Behind the back pad of a wheelchair we need a stiff panel, 200 a year. It is fixed to two horizontal tubes, 25 mm in diameter and 285 mm apart, which join the back posts. Each tube has two pilot holes for 4.2 mm tapping screws, 150 mm either side of the chair's middle. Taking the lower tube as datum, the user needs support from about 60 mm below it to 75 mm above the upper one.

The posts stand 448 mm apart inside, and the panel must stay between them. A 20 mm foam pad is glued to its front.

The hard case is a user who pushes back with 500 N right at the top edge, above the upper tube. Weight counts, as two people lift the chair into a van. It lives indoors, with some sweat and disinfectant.

The top edge overhangs the upper tube, and that overhang sets the thickness.

- **Size:** 430 mm high and 410 mm wide. It ends 65 mm below the lower tube and 80 mm above the upper, with 19 mm free to each post.
- **Thickness:** 4 mm. At the upper tube 500 N × 80 mm = 40 N m, over a section of 410 × 4² / 6 = 1,093 mm³. That is 37 MPa, a good deal for plywood, so the edge needs a load test.
- **Grain:** the face grain runs from tube to tube, along the bending.
- **Openings:** eight slots take out weight, all below the upper tube. The overhang stays whole, because its full width is in the sum above.
- **Corners:** 25 mm radius, so none digs into the pad.

Birch plywood is light and takes glue well. A laser cuts outline and slots in one pass, and paint seals it against sweat.

The model, in CadQuery:

```python
"""Back board. x runs down the back: the lower tube is at x = -105, the upper at x = -390. z = 0 is the rear face, which lies on the tubes."""

import cadquery as cq

SIDES = -1, 1
CLEAR = {3: 3.4, 4: 4.5, 5: 5.5, 6: 6.6, 8: 8.5}
LOW_BAR_STATION = 105
HIGH_BAR_STATION = 390
BACK_FROM = 40
BACK_TO = 470
BACK_W = 410
BACK_BOARD_T = 4
BOARD_SCREW_Y = 150
BOARD_R = 25
BACK_VENTS = [(-72, 36), (-225, 190)]
VENT_Y = (90, 150)
BACK_VENT_W = 30

BACK_SCREWS = [(-station, side * BOARD_SCREW_Y) for station in (LOW_BAR_STATION, HIGH_BAR_STATION) for side in SIDES]

panel = (
    cq.Workplane("XY")
    .center(-(BACK_FROM + BACK_TO) / 2, 0)
    .rect(BACK_TO - BACK_FROM, BACK_W)
    .extrude(BACK_BOARD_T)
    .edges("|Z")
    .fillet(BOARD_R)
    .faces(">Z")
    .workplane(origin=(0, 0, 0))
    .pushPoints(BACK_SCREWS)
    .hole(CLEAR[4])
)

for x, length in BACK_VENTS:
    vent = (
        cq.Workplane("XY")
        .rect(length, BACK_VENT_W)
        .extrude(BACK_BOARD_T)
        .edges("|Z")
        .fillet(12)
    )
    for y in VENT_Y:
        for side in SIDES:
            panel = panel.cut(vent.translate((x, side * y, 0)))

result = panel
```
